Needed: the pivot for the up-and-down motion of a robot's wrist. It links the forearm's fork to a small bronze block, which in turn carries the hand.

- Fork: two lined bushes with a 6.02 mm bore, each 5 mm long, from 6.6 to 11.6 mm either side of the centre.
- Block: 13 mm wide, with a 6 mm bore.
- A hardened pin of 3.98 mm is pressed through the block at right angles and crosses this axis at the centre. It is fitted last.
- A cuff slides over the fork, so nothing may stand out from its sides.
- Loads: 20 N m of twist about the forearm, and 700 N along the forearm from the wrist's actuators.
- Travel 45° each way; 40 a year.

The twist loads the two bushes as a couple: 20 N m / 18.2 mm = 1.1 kN each. With half of the 700 N added at right angles it is 1.15 kN, or 38 MPa on 6 × 5 mm, which a lined bush takes on a smooth steel journal.

I turn the pin from 42CrMo4 to 5.98 mm and 23.2 mm long, exactly the width over the fork, so its ends are flush and the cuff can pass. Chamfers of 0.3 mm help it through the bushes.

A 4.03 mm hole through the middle takes the crossing pin. That pin then keeps this one from sliding out or turning in the block, and no head, clip or thread is needed. The hole is the weak section: the 700 N bends it to about 170 MPa, moderate for this steel. The twist's bending passes through zero at the centre, but its shear does not. The block presses on each half of the pin with about 20 N m / 8.7 mm = 2.3 kN; the bush takes 1.1 kN of that, and the other 1.2 kN crosses the 6 mm² left beside the hole, at 200 MPa. With the bending that makes about 390 MPa, so I take the bar hardened and tempered, which in this size yields at about 900 MPa.

The part in FreeCAD (millimetres):

```python
"""Wrist pin. The cross's dowel passes through it and locks it."""

import FreeCAD as App
import Part
from FreeCAD import Vector

RUN = 0.02  # a journal is this much under its size, f7; its wrapped bush lies in an H7 bore and is as much over
Y = Vector(0, 1, 0)
FAR = 400

WRIST_CROSS = (13, 13, 11)
WRIST_PIN = 6
WRIST_DOWEL = (4, 22)
POST_BUSH = (8, 5)
WRIST_HALF = WRIST_CROSS[0] / 2 + 0.1 + POST_BUSH[1]

pin = Part.makeCylinder((WRIST_PIN - RUN) / 2, 2 * WRIST_HALF, Vector(0, 0, -WRIST_HALF))
pin = pin.makeChamfer(0.3, [e for e in pin.Edges if isinstance(e.Curve, Part.Circle)])
pin = pin.cut(Part.makeCylinder((WRIST_DOWEL[0] + 0.03) / 2, 2 * FAR, Y * -FAR, Y))

result = pin
Part.show(result)
```
